The tank of a heated and refrigerated bath is a U-shaped shell of 1 mm stainless 304, closed at front and rear by two ends. The ends also carry the tank in a steel tray while foam is poured round it, and afterwards.

- Shell, outside: 172 mm wide and 157.5 high, with bottom corners of 5 mm radius. Its top edge meets the deck.
- The joints to shell and deck are made from outside and must be liquid-tight, for water and glycol at -20 to 100 °C.
- The tray's floor lies 20 mm below the shell. It has holes for M4 at 20 mm to either side of the middle, 11 mm behind the shell's rear edge and 10 mm behind its front edge.
- Each end bears up to 125 N.
- Heat gained through each support: at most 3 W with the bath 40 K colder than the tray.
- On the rear end, a small holder for the cooling coil is fixed inside, at mid-width.
- 3,000 a year, two per bath.

Each end is one piece of 1 mm stainless 304, laser-cut and bent once: a plate with the shell's outside outline, and below it a leg with a foot. The plate covers the shell's cut edge and finishes flush with it, so the torch runs along an open outside corner, except across the leg. There the seam is an inside corner, 60 mm long, between the leg and the shell's underside. At the front end the foot lies 19 mm below this seam and reaches 18 mm back from the leg, so it takes a slim torch, led in from the rear between foot and shell.

The leg is 60 mm wide. It sees 125 / (60 x 1) = 2 MPa, so strength doesn't set its width. Heat does: 15 x 0.06 x 0.001 x 40 / 0.02 = 1.8 W flows up it, and a leg as wide as the tank would pass 5.2 W.

The foot is 19 mm long, with two 4 mm holes for pressed-in M4 studs, 11 mm behind the plate's front face. At the rear that face lies on the shell's edge, at the front 1 mm ahead of it. So both feet can point to the rear, and one piece fits both ends.

CAD program (CadQuery, mm):

```python
"""Tank end, drawn lying down: y runs up from the shell's underside, z to the rear from the plate's front face."""

import cadquery as cq

THIN = 1
THICK = 1.5
BEND_R = 1.5
DECK_Z = 448
UNDER_DECK = DECK_Z - THICK
CRADLE_Z = 268

TANK_W = 172
TANK_Z = 289
TANK_R = 4
TANK_LEG, TANK_FOOT, TANK_STUD = 60, 19, (20, 11)  # the ends stand on the tray

drop = TANK_Z - CRADLE_Z - THIN
bend = BEND_R + THIN  # outer radius

end = (
    cq.Workplane("XY")
    .box(TANK_W, UNDER_DECK - TANK_Z, THIN, centered=(True, False, False))
    .edges("|Z and <Y")
    .fillet(TANK_R + THIN)
)

# the leg and its foot, bent at a right angle
leg = (
    cq.Workplane("YZ")
    .moveTo(0, 0)
    .lineTo(-drop + bend, 0)
    .tangentArcPoint((-drop, bend), relative=False)
    .lineTo(-drop, TANK_FOOT)
    .lineTo(-drop + THIN, TANK_FOOT)
    .lineTo(-drop + THIN, bend)
    .tangentArcPoint((-drop + bend, THIN), relative=False)
    .lineTo(0, THIN)
    .close()
    .extrude(TANK_LEG / 2, both=True)
)

stud_x, stud_z = TANK_STUD
studs = (
    cq.Workplane("XZ", origin=(0, -drop, 0))
    .pushPoints([(-stud_x, stud_z), (stud_x, stud_z)])
    .circle(4 / 2)
    .extrude(2.5, both=True)
)

result = end.union(leg).cut(studs)
```
